Between each of a robot's three large servo motors and the greased reducer it drives, a piece is needed that centres the motor and keeps the grease away from it; that makes 600 a year. From the motor side it meets a 130 mm square flange with a Ø110 mm pilot 5 mm long and four M8 holes on Ø145 mm. On the other side the housing has a Ø110 mm bore through a wall at least 17 mm thick, and four M8 threads on Ø160 mm in a round seat of Ø178 mm. A Ø36 mm gear hub turns through the middle at up to 3,000 rpm; the motor weighs up to 14 kg, may hang out sideways, and gives 32 N m at the joint's peak.

Motor and housing have screw circles only 15 mm apart, so the two sets are turned by 45° to each other. The housing screws' heads then stand beside the motor's flat flanks with 8.5 mm to spare. Both sets need metal at full depth: the disc is Ø176 × 14 mm, and the motor's screws get 11 mm of thread in it.

A 6 mm deep recess takes the motor's pilot, and an 8 mm spigot enters the housing. Both are Ø110. The same spigot holds the sealing: a groove outside for a 2.6 mm O-ring, squeezed by about 22%, and a Ø50 seat inside for a 36 × 50 × 7 lip seal. The seal runs on the hub at π × 0.036 × 50 = 5.7 m/s, and its lip is of FKM to stand the heat.

6061 is ample for these loads. The piece is turned in two chuckings, so runout between the two pilots must be watched, then drilled and tapped.

CAD program (CadQuery, mm):

```python
"""Motor adapter."""

import cadquery as cq

PLAY = 0.04  # off a spigot that slides into its H7 bore
GROOVE = (3.6, 2)
M8_CLEAR = 9

MOTOR_CIRCLE, MOTOR_M, MOTOR_PILOT, MOTOR_PILOT_LENGTH = 145, 8, 110, 5
ADAPTER, ADAPTER_D, ADAPTER_PILOT, ADAPTER_SPIGOT, ADAPTER_CIRCLE = 14, 176, 110, 8, 160  # the plate between reducer and motor

INPUT_SEAL, ADAPTER_END = (36, 50, 7), ADAPTER + ADAPTER_SPIGOT
ADAPTER_RING_Z = ADAPTER + 3.8

pilot_r = MOTOR_PILOT / 2
plate_r = ADAPTER_D / 2
spigot_r = (ADAPTER_PILOT - PLAY) / 2
seal_r = INPUT_SEAL[1] / 2
seal_z = ADAPTER_END - INPUT_SEAL[2]
pilot_z = MOTOR_PILOT_LENGTH + 1

# Half the section, as (r, z), with its chamfers drawn out
MOTOR_ADAPTER = [
    (pilot_r, 0.5),
    (pilot_r + 0.5, 0),
    (plate_r - 1, 0),
    (plate_r, 1),
    (plate_r, ADAPTER - 0.5),
    (plate_r - 0.5, ADAPTER),
    (spigot_r, ADAPTER),
    (spigot_r, ADAPTER_RING_Z - GROOVE[0] / 2),
    (spigot_r - GROOVE[1], ADAPTER_RING_Z - GROOVE[0] / 2),
    (spigot_r - GROOVE[1], ADAPTER_RING_Z + GROOVE[0] / 2),
    (spigot_r, ADAPTER_RING_Z + GROOVE[0] / 2),
    (spigot_r, ADAPTER_END - 0.5),
    (spigot_r - 0.5, ADAPTER_END),
    (seal_r + 0.5, ADAPTER_END),
    (seal_r, ADAPTER_END - 0.5),
    (seal_r, seal_z),
    (21, seal_z),
    (21, pilot_z),
    (pilot_r, pilot_z),
]

piece = cq.Workplane("XZ").polyline(MOTOR_ADAPTER).close().revolve(360, (0, 0, 0), (0, 1, 0))

# Screw holes
piece = (
    piece.faces("<Z").workplane(origin=(0, 0, 0))
    .polarArray(ADAPTER_CIRCLE / 2, 0, 360, 4)
    .hole(M8_CLEAR)
)

# Motor screws
piece = (
    piece.faces("<Z").workplane(origin=(0, 0, 0))
    .polarArray(MOTOR_CIRCLE / 2, 45, 360, 4)
    .hole(MOTOR_M)
)

result = piece
```
